Design the bed that a 204 mm wide, 3 mm thick conveyor belt slides on under one end of a pallet. Heights are from the bed's mounting pads, x along the belt from its middle.

The belt's upper face runs at 121.3, on a 1 mm glide strip. Its lower run comes back at 30 to 33. It turns round drums with their axes at x ±350, height 75.8. Each drum sits in two bearing blocks, which lie against the bed on faces 226 mm apart and slide 5 mm each way. Their M8 screws are 62 and 152 mm inward of the axis, and their 62 mm bearings need free passage.

The pads take M8 screws at x ±265, 142 mm to each side of the centreline. At one end a drive chain passes 147 mm from the centreline and reaches in to x 306 at pad height.

Load: up to 600 kg. 500 a year.

One folded piece can be table, side frame and feet together. I bend 4.8 mm S235 into an upside-down channel with feet turned outward. The belt slides on top and returns inside, with 6 mm free at each edge, and the flanks give the bearing blocks their two faces 226 mm apart.

Between the pads the bed spans 530 mm. With 600 kg in the middle that is 780 N·m, and the 117 mm high flanks alone take it at under 40 MPa.

The bed is 642 mm long. A rounded notch in each end of the flanks, 1 mm larger than the bearing all round, lets the bearings travel. The feet are shorter, 580 mm, so they end 16 mm before the chain. Two 130 x 50 mm slots in each flank lighten it. All the holes are laser-cut before folding, and the finished bed is zinc plated.

CAD program (build123d, mm):

```python
"""Belt bed. Origin level with its feet, under its middle."""

from build123d import *

T2, T3, T5, T6, T13 = 1.9, 3.04, 4.76, 6.35, 12.7  # stock sheet and plate
BEND_R = {T2: 2, T3: 3.2, T5: 6, T6: 8}  # inside radius on the brake
CLEAR = {3: 3.4, 4: 4.5, 5: 5.5, 6: 6.6, 8: 9, 10: 11, 12: 13.5}  # ISO 273 clearance holes
BOTH = (1, -1)
TRANSFER_Z = 714
BEAM_X = 265
BEAM_Z = 580
BELT_T = 3
DRUM_X = 350
DRUM_D = 85
DRUM_Z = TRANSFER_Z - BELT_T - DRUM_D / 2
BED_W = 226
BED_L = 642
BED_FOOT = 37
BED_FOOT_L = 580
BED_SCREW = 29
GLIDE_T = 1
BED_Z = BEAM_Z + T13
BLOCK_SCREWS = (62, 152)
BLOCK_TRAVEL = 10
BEARING_D = 62


def folded(points, t, r=None):
    """Section of a bent sheet: the points run along one face, and the metal lies to their left."""
    face = [Vector(*p) for p in points]
    left = [Vector(a.Y - b.Y, b.X - a.X).normalized() for a, b in zip(face, face[1:])]
    middle = [p + (a + b) * (t / 2 / (1 + a.dot(b))) for p, a, b in zip(face, left[:1] + left, left + left[-1:])]
    with BuildSketch(mode=Mode.PRIVATE) as section:
        with BuildLine():
            FilletPolyline(*middle, radius=(r or BEND_R[t]) + t / 2)
        trace(line_width=t)
    return section.sketch


def circles(plane, d, points):
    """A pattern of holes."""
    with BuildSketch(plane, mode=Mode.PRIVATE) as pattern:
        with Locations(*points):
            Circle(d / 2)
    return pattern.sketch


def pair(x, y):
    return [(x, y), (-x, y)]


def corners(w, h):
    return [(a * w / 2, b * h / 2) for b in BOTH for a in BOTH]


half, top, axis = BED_W / 2, TRANSFER_Z - BELT_T - GLIDE_T - BED_Z, DRUM_Z - BED_Z
with BuildPart() as bed:
    section = [(half + BED_FOOT, T5), (half, T5), (half, top), (-half, top), (-half, T5), (-half - BED_FOOT, T5)]
    extrude(Plane.YZ * folded(section, T5), BED_L / 2, both=True)
    with BuildSketch(Plane.XZ):
        with Locations(*[p for s in BLOCK_SCREWS for p in pair(DRUM_X - s, axis)]):
            Circle(CLEAR[8] / 2)
        with Locations(*pair(80, top / 2)):
            SlotOverall(130, 50)
        with Locations(*pair(DRUM_X, axis)):  # the bearings float clear of the flanks
            SlotCenterToCenter(BLOCK_TRAVEL, BEARING_D + 2)
    extrude(amount=half, both=True, mode=Mode.SUBTRACT)
    with BuildSketch(Plane.XZ):  # the feet end short of the chain
        with Locations(*pair(BED_L / 2, 0)):
            Rectangle(BED_L - BED_FOOT_L, 2 * (T5 + BEND_R[T5] + 5))
    extrude(amount=half + BED_FOOT, both=True, mode=Mode.SUBTRACT)
    extrude(circles(Plane.XY, CLEAR[8], corners(2 * BEAM_X, BED_W + 2 * BED_SCREW)), T5, mode=Mode.SUBTRACT)

result = bed.part
```
